Between strokes of a resin gun, something must keep the rod from running back, and a thumb must be able to free it. Datum: the rod's axis where this part holds it; x to the rear, z up.

- The rod is 7.94 mm, hardened, and pushes back with up to 1.5 kN. It has to pass forward freely, and is fed in from behind.
- The body offers a bearing edge 17 mm wide at x = 0.7, z = 16.5, behind the part. A web 6 mm wide, 9 mm at its root, joins that edge to the body in front. The web's underside is at z = 12.
- In front, the body comes to x = -3.5 from z = 9.5 to 17. Lower down, a lug 9 mm wide at x = -1.9, z = -17.5 stops the part once it has let go of the rod.
- A spring, 11 mm outside, presses back round the rod with 15 to 19 N.
- The thumb pushes forward from behind, about 30 mm below the rod; at most 40 N with no load on the rod.
- A nut on the rod comes to 13 mm behind.
- Friction may fall to 0.15.

Quantity: 50,000 a year. Expect rain and dust.

I use a plate that hangs on the rod and leans against the bearing edge. The rod's back-push cocks it harder, while forward travel drags it toward square and slips through.

It is 42CrMo4, 3.42 mm thick, stamped and bent in a progressive die, then hardened, since the hole's edges bite the rod. Zinc plating keeps off the rust, and the plate is baked straight after it, so that hydrogen does not crack the hard steel. The hole is 8.2 mm, countersunk to 10.2 mm at the rear. That leads the rod in and leaves a land of 2.4 mm. At a lean of 5.3° the edges bite 3.2 mm apart, and with the edge about 16 mm up the plate locks from a friction of 0.10.

A notch 9.8 mm wide splits the top into two tines that straddle the web. The tail is bent back 8° toward the thumb, with rounded corners.

Unloaded, the thumb needs about 19 × 16.5 / 46.5 = 7 N. At full thrust it needs far more, roughly 195 N at a friction of 0.15 and 280 N at 0.2, which I accept as a weakness.

The model, in OpenSCAD:

```openscad
/*
Release plate, drawn square to the rod. Its hole lies on the z axis; the thumb tail is bent toward +z.

Here z points to the rear and y up. z = 0 is the front face, 1.2 mm in front of the brief's datum.
*/

$fn = 96;

RELEASE_T = 3.42;
RELEASE_W = 24;
RELEASE_HOLE = 8.2;
RELEASE_SINK = 10.2; // leads the rod in from behind and leaves a short biting land, whose middle is the brief's datum
RELEASE_TOP = 18;
RELEASE_TOP_R = 2;
RELEASE_TAIL = 28;
RELEASE_TAIL_R = 11;
RELEASE_KNEE = 10.5;
RELEASE_BEND = 8;
RELEASE_BEND_R = 7;
FORK_W = 9.8; // straddles the web, and its wider root at the bearing edge
FORK_ROOT = 10.5;
FORK_R = 2;

knee_z = RELEASE_T + RELEASE_BEND_R;
eps = 0.1;

// [y, z] at radius r and angle a of the knee, then l along the tail
function bent(r, a, l = 0) = [
    -RELEASE_KNEE - r * sin(a) - l * cos(a),
    knee_z - r * cos(a) + l * sin(a)
];

module fork() {
    translate([0, RELEASE_TOP, -eps])
        linear_extrude(RELEASE_T + 2 * eps)
            offset(r = FORK_R) offset(delta = -FORK_R)
                square([FORK_W, 2 * (RELEASE_TOP - FORK_ROOT)], center = true);
}

// Waste outside a rounded corner, whose sharp point is the origin
module corner(r) {
    translate([-r, -r, -eps])
        linear_extrude(RELEASE_T + 2 * eps)
            difference() {
                square(r + eps);
                circle(r);
            }
}

module top_corners() {
    for (side = [0, 1]) mirror([side, 0, 0]) {
        translate([RELEASE_W / 2, RELEASE_TOP, 0])
            corner(RELEASE_TOP_R);
        translate([FORK_W / 2, RELEASE_TOP, 0])
            mirror([1, 0, 0]) corner(RELEASE_TOP_R);
    }
}

module hole() {
    translate([0, 0, -eps])
        cylinder(h = RELEASE_T + 2 * eps, d = RELEASE_HOLE);
    translate([0, 0, RELEASE_T - RELEASE_SINK / 2])
        cylinder(h = RELEASE_SINK / 2 + eps, r1 = 0, r2 = RELEASE_SINK / 2 + eps);
}

module tail_corners() {
    translate([0, -RELEASE_KNEE, knee_z])
        rotate([-RELEASE_BEND, 0, 0])
            for (side = [0, 1]) mirror([side, 0, 0])
                translate([RELEASE_W / 2, -RELEASE_TAIL, -knee_z])
                    mirror([0, 1, 0]) corner(RELEASE_TAIL_R);
}

// Top, knee and tail as one bent strip
module strip() {
    step = RELEASE_BEND / 4;
    rotate([90, 0, 90])
        linear_extrude(RELEASE_W, center = true)
            polygon(concat(
                [[RELEASE_TOP, RELEASE_T], [RELEASE_TOP, 0]],
                [for (i = [0:4]) bent(knee_z, i * step)],
                [
                    bent(knee_z, RELEASE_BEND, RELEASE_TAIL),
                    bent(RELEASE_BEND_R, RELEASE_BEND, RELEASE_TAIL)
                ],
                [for (i = [0:4]) bent(RELEASE_BEND_R, (4 - i) * step)]
            ));
}

difference() {
    strip();
    fork();
    top_corners();
    hole();
    tail_corners();
}
```
